A light trolley runs on two round steel rods and is driven through its wheels by friction alone. We need the wheel: eight per machine, 4,800 a year.

Datum: the wheel's inner face and its axis.
- Rod: 6 mm, chromed, its centre 13 mm below the axis and 4.5 mm out from the inner face.
- Axle: 3.9 mm steel with one flat, 1.45 mm from its centre. It turns the wheel.
- The inner face runs against a 9.5 mm bush flange or a gear's flat side. An E-clip on the axle holds the outer face, 9 mm away.
- A plate lies 17 mm below the axis.
- A motor, 22 mm across, lies between the two wheels on one of the rods, its axis parallel to theirs and 24 mm away.
- The trolley must steer itself along the rods, with no other guides.
- Load: up to 4 N per wheel. It turns at 90 rpm, and slips on the rod at each end stop.
- No oil. It should run quietly, and be cheap enough to replace as a set.

4,800 a year pays for a mould, and acetal runs quietly and dry on chromed steel and stands some slipping. A pair of slides forms the groove, as it can't leave the mould along the axis.

The tread is 20 mm across at the groove's bottom, which sets the axle 13 mm above the rod's centre. The groove's radius is about 3.3 mm, a little more than the rod's 3 mm, so the wheel centres itself without rubbing on both flanks. Its rims, 24 mm across, reach 2 mm down each side of the rod, and clear the plate by 5 mm and the motor by 1 mm, so they can't grow.

Solid acetal 9 mm thick would sink and leave the tread out of round. I core the wheel from its inner face, 6.8 mm deep, which leaves a 2.2 mm web, a 1.8 mm hub wall and 2.7 mm under the tread. The core's walls have draft. The bore has a flat to match the axle; slip limits the torque to about 0.2 x 4 N x 10 mm = 8 N mm, which the flat carries easily.

The model, in CadQuery:

```python
"""Trolley wheel."""

import math

import cadquery as cq

WHEEL_D = 24
TREAD_D = 20
WHEEL_W = 9
GROOVE_W = 6.1
AXLE_D = 4
FLAT_DEEP = 0.5


def d_bore(d):
    """The section of a bore that takes a shaft with one flat, which looks to +x."""
    x = d / 2 - FLAT_DEEP
    y = math.sqrt((d / 2) ** 2 - x**2)
    return cq.Workplane("XY").moveTo(x, y).threePointArc((-d / 2, 0), (x, -y)).close()


bore = AXLE_D
width = WHEEL_W

rim, tread, middle, lip = WHEEL_D / 2, TREAD_D / 2, WHEEL_W / 2, GROOVE_W / 2
hub, wall = bore / 2 + 1.8, tread - 2.8
body = (
    cq.Workplane("XZ")
    .moveTo(0, 0)
    .lineTo(hub, 0)
    .lineTo(hub + 0.2, width - 2.2)
    .lineTo(wall, width - 2.2)
    .lineTo(wall + 0.2, 0)
    .lineTo(rim, 0)
    .lineTo(rim, middle - lip)
    .threePointArc((tread, middle), (rim, middle + lip))
    .lineTo(rim, width)
    .lineTo(0, width)
    .close()
    .revolve(360, (0, 0), (0, 1))
    .cut(d_bore(bore).extrude(width))
)

result = body
```
